The dust container of a robot vacuum, lifted out by hand. Places in mm from the robot's middle (x left, y back), heights from the bay's floor.

- Bay: x −52.3 to 84.3, y 14.1 to 63.3 at its floor, its walls leaning out 0.6°; the container's rim is at 42. Ribs on the front and right walls, up to 16, reach y 14.6 and x −51.4 and hold the container against its gaskets. At x −39 and 66, 3 mm more is free behind, above 29.
- Air enters from below through a 48 x 22 opening at x 0, y −11, in a foam-topped shelf at 29.6.
- Air leaves at the back, x ±22, heights 6 to 14.5. The bay's foam gasket round it, 3 mm thick, reaches forward to y 61.5 when free, and up to 18.6.
- A dock empties it through the left wall at y 46.5. A rubber flap, 17 wide, from 4.5 to 31, closes that port from outside. Round the flap, a 3 mm foam gasket on the container is squeezed to 2.2 against the dock's channel.
- Filter: 76 wide, 8.7 thick at its foot, with 4 mm foam behind.
- A cover hooks on at x −39 and 66 behind and x 0 in front, 9.5 below the rim.
- 150 ml of dust, visible; 25 kPa suction. 300,000 a year.

The user should see the dust, so I mould the tub in clear ABS. It fills the bay, and a shallow nose, 11 mm deep, reaches forward over the shelf to the inlet.

Walls are 1.8 mm. At full suction the floor, 45 mm across, sees about 0.75 x 0.025 x (45 / 1.8)² = 12 MPa, well within ABS. The sides lean by 1°, so that the tub slides in and out past its gaskets. It does not come free of them at once: at the outlet the lean gives 0.17 mm for each 10 mm of lift, against 0.9 mm of squeeze, so the foam rubs until the tub's foot has passed it, some 19 mm up.

- The emptying port is 14 x 21 mm, leaving the flap at least 1.5 mm of seat all round and 4 mm above, where it is glued.
- Rails beside the filter, with stops in front, hold it against its foam at the rear wall.
- Three pads, 1.1 mm proud and 10 mm wide, end 9.5 mm below the rim; the cover's hooks catch under them.

The inside holds about 200 ml beside the filter, some 150 of it below the inlet's edge. The core shuts off in the inlet, and two slides form the outlet and the emptying port.

CAD program (CadQuery, mm):

```python
"""Dust container. x and y as in the brief; the bay's floor is at z = 28."""

import cadquery as cq

WALL, DRAFT = 2, 0.6
SIDES = (1, -1)  # left, right
DECK = 28
CHIMNEY_X = 26
CHIMNEY_Y = (-24, 2)
BIN_X, BIN_Y, BIN_TOP, BIN_WALL, BIN_NOSE, NOSE_FLOOR = (-52, 84), (14, 63), 70, 1.8, (30, -27), 59
OUTLET_X = 22
OUTLET_Z = (34, 42.5)
FILTER_X = 38
FILTER_Y = (49, 57.7)
DUST_AT = (85.6, 46.5)
FLAP_PORT = (14, 34, 55)
HOOK_W = 10
HOOK_Z = 60.5
HOOKS = [((-39, BIN_Y[1]), 1), ((66, BIN_Y[1]), 1), ((0, BIN_NOSE[1]), -1)]  # place, outward direction along y


def prism(x0, x1, y0, y1, z0, z1, r=0, draft=DRAFT, on="XY"):
    """A block with corner radius r from z0 to z1 that narrows toward z1."""
    sketch = cq.Sketch().rect(abs(x1 - x0), abs(y1 - y0))
    if r:
        sketch = sketch.vertices().fillet(r)
    return (
        cq.Workplane(on)
        .workplane(offset=z0)
        .center((x0 + x1) / 2, (y0 + y1) / 2)
        .placeSketch(sketch)
        .extrude(z1 - z0, taper=draft)
    )


SIDE_VIEW = "YZ"  # sketch in (y, z), depth along x
REAR_VIEW = "XZ"  # sketch in (x, z), depth along -y


def throat():
    return prism(
        -CHIMNEY_X + WALL, CHIMNEY_X - WALL, CHIMNEY_Y[0] + WALL, CHIMNEY_Y[1] - WALL,
        NOSE_FLOOR, NOSE_FLOOR + BIN_WALL, 5 - WALL, 0,
    )


def bin_tub(inset):
    main = prism(
        BIN_X[0] + inset, BIN_X[1] - inset, BIN_Y[0] + inset, BIN_Y[1] - inset,
        BIN_TOP, DECK + inset, 6 - inset, 1,
    )
    nose = prism(
        -BIN_NOSE[0] + inset, BIN_NOSE[0] - inset, BIN_NOSE[1] + inset, 30,
        BIN_TOP, NOSE_FLOOR + inset, 6 - inset, 1,
    )
    return main.union(nose)


def bin_outlet():
    return prism(-OUTLET_X, OUTLET_X, *OUTLET_Z, -BIN_Y[1] - 1, -BIN_Y[1] + 3.5, 2, 1, REAR_VIEW)


def flap_port():
    return prism(
        DUST_AT[1] - FLAP_PORT[0] / 2, DUST_AT[1] + FLAP_PORT[0] / 2, *FLAP_PORT[1:],
        BIN_X[1] + 1, BIN_X[1] - 3.5, 2, 1, SIDE_VIEW,
    )


tub = bin_tub(0).faces("<Z").edges().chamfer(1).cut(bin_tub(BIN_WALL))

for side in SIDES:  # guides of the filter
    tub = tub.union(
        prism(
            side * (FILTER_X + 0.1), side * (FILTER_X + 1.7), FILTER_Y[0] - 2, BIN_Y[1] - 1.2,
            DECK + 1, BIN_TOP - 2.5, draft=0.5,
        )
    )
    tub = tub.union(
        prism(
            side * (FILTER_X - 2.5), side * (FILTER_X + 1), FILTER_Y[0] - 1.65, FILTER_Y[0] - 0.05,
            DECK + 1, BIN_TOP - 2.5, draft=0.5,
        )
    )

for (x, y), out in HOOKS:
    tub = tub.union(prism(x - HOOK_W / 2, x + HOOK_W / 2, y - out, y + out * 1.1, BIN_TOP, HOOK_Z))

result = tub.cut(throat()).cut(bin_outlet()).cut(flap_port())
```
